Eight joined tubes hold 10 to 100 µL PCR samples in a cycler block. Heights are from the tube tips.

- Block: wells at 9 mm pitch, 17° included taper, 5.66 mm across at height 10; block face at 11.
- Closures: eight round plugs at 9 mm pitch, on discs that must rest at height 16. Each has a 5.7 mm root at 16, a 5.4 mm nose at 14 and a 5.62 ± 0.04 mm seal band from 14.3 to 14.6. It needs 0.04 to 0.20 mm of diametral squeeze.
- The closures' end ribs hang down to 15.5, between 36 and 37 mm from mid-strip.
- The wall may delay a 20 µL sample by a 4 s time constant at most.
- Loads per tube: 30 N pressing cold; 10 N and 1.6 bar inside at 99 °C.
- One autoclave run at 121 °C; ethanol and bleach wipes.
- Nothing may leach into the sample.
- 5,000,000 a year, at disposable cost.

The thermal limit sets the wall. At 0.25 mm, polypropylene delays 20 µL by about 3.3 s; 0.4 mm would take 5.3 s. Medical polypropylene also stands the autoclave and the wipes at low cost.

Injection moulding suits the volume and the thin wall. A gate on the axis at each tip, where the floor is 0.3 mm, lets melt climb evenly round the core pin and keeps knit lines out of the bore.

The bore is 5.5 ± 0.04 mm at the seal band, giving 0.04 to 0.20 mm of squeeze. Its 0.5° of draft lets the pin out with little change in fit. A rounded lead-in, 6 mm at the rim and 0.8 mm deep, centres the nose. The bore meets the inner cone at height 10.9, so the wall stays thin throughout the well. Pressing with 30 N puts about 7 MPa in the cone.

Bridges 3 mm wide and 1.2 mm deep join the collars, 0.7 mm below the rims. The end lugs stop at 35.75 mm, short of the ribs.

The model, in CadQuery:

```python
"""Tube strip."""

from math import cos, pi, radians, sin, tan
import cadquery as cq

COUNT = 8
PITCH = 9  # one column of the ANSI/SLAS 96-well array
END_X = PITCH * (COUNT - 1) / 2
DRAFT = 1
TUBE_H = 16
CONE_ANGLE = 17
TIP_R = 1.55
SHOULDER_Z = 12.3
NECK_D, LEDGE_H = 6.5, 0.1  # the neck stands on a fine ledge above the cone
COLLAR_D, COLLAR_H = 7.1, 2.2
STEP_H = 0.35
WALL, FLOOR = 0.25, 0.3
BORE_D, BORE_DRAFT = 5.5, 0.5  # smooth sealing bore, sized where the seal band sits
MOUTH_D, LEAD_IN = 6, 0.8  # rounded lead-in
LUG_DROP, LUG_T = 1, 0.6
LUG_SPAN, LUG_W = 8.5, 6.4
LUG_R = 0.2
BRIDGE_H = 1.2
BRIDGE_W = 3
LUG_Z = TUBE_H - LUG_DROP  # middle of the lugs, where the mould parts
BAND_DROP = 1.4


def row(z=0):
    """Places of the tubes along the strip, at height z."""
    return cq.Workplane("XY", origin=(0, 0, z)).rarray(PITCH, PITCH, COUNT, 1)


def one_tube():
    """Round tip, thin cone, neck and collar; it holds 0.1 mL up to 4 below the plug."""
    half, lean, bore_lean = radians(CONE_ANGLE / 2), tan(radians(DRAFT)), tan(radians(BORE_DRAFT))
    collar_z, neck_z = TUBE_H - COLLAR_H, TUBE_H - COLLAR_H - STEP_H
    tip_end = (TIP_R * cos(half), TIP_R * (1 - sin(half)))
    shoulder_r = tip_end[0] + (SHOULDER_Z - tip_end[1]) * tan(half)
    floor_r = TIP_R - (WALL - FLOOR * sin(half)) / (1 - sin(half))  # tangent to the inner cone
    floor_end = (floor_r * cos(half), FLOOR + floor_r * (1 - sin(half)))
    mid = (pi / 2 - half) / 2
    floor_mid = (floor_r * sin(mid), FLOOR + floor_r * (1 - cos(mid)))
    bore_top = (BORE_D / 2 + (BAND_DROP - LEAD_IN) * bore_lean, TUBE_H - LEAD_IN)
    # The bore meets the inner cone at the throat
    throat_z = (
        bore_top[0] - bore_top[1] * bore_lean - floor_end[0] + floor_end[1] * tan(half)
    ) / (tan(half) - bore_lean)
    throat = (bore_top[0] + (throat_z - bore_top[1]) * bore_lean, throat_z)
    return (
        cq.Workplane("XZ")
        .moveTo(0, FLOOR)
        .threePointArc(floor_mid, floor_end)
        .lineTo(*throat)
        .lineTo(*bore_top)
        .tangentArcPoint((MOUTH_D / 2, TUBE_H), relative=False)
        .lineTo(COLLAR_D / 2 - LUG_DROP * lean, TUBE_H)
        .lineTo(COLLAR_D / 2, LUG_Z)
        .lineTo(COLLAR_D / 2 - (LUG_Z - collar_z) * lean, collar_z)
        .lineTo(NECK_D / 2 + (neck_z - SHOULDER_Z - LEDGE_H) * lean, neck_z)
        .lineTo(NECK_D / 2, SHOULDER_Z + LEDGE_H)
        .lineTo(shoulder_r, SHOULDER_Z)
        .lineTo(*tip_end)
        .tangentArcPoint((0, 0), relative=False)
        .close()
        .revolve(360, (0, 0, 0), (0, 1, 0))
    )


tube = one_tube()

# Rounded lugs on both sides of each collar
strip = (
    row(LUG_Z - LUG_T / 2)
    .slot2D(LUG_SPAN, LUG_W)
    .extrude(LUG_T)
    .faces("|Z")
    .edges()
    .fillet(LUG_R)
)

# Bridges, flush with the top of the lugs
for height in (LUG_T / 2, LUG_T / 2 - BRIDGE_H):
    web = cq.Workplane("XY", origin=(0, 0, LUG_Z)).rect(2 * END_X, BRIDGE_W)
    strip = strip.union(web.extrude(height, taper=DRAFT))

# Tubes
strip = strip.cut(row().circle(MOUTH_D / 2).extrude(TUBE_H))
strip = strip.union(row().eachpoint(lambda loc: tube.val().moved(loc)))

result = strip
```
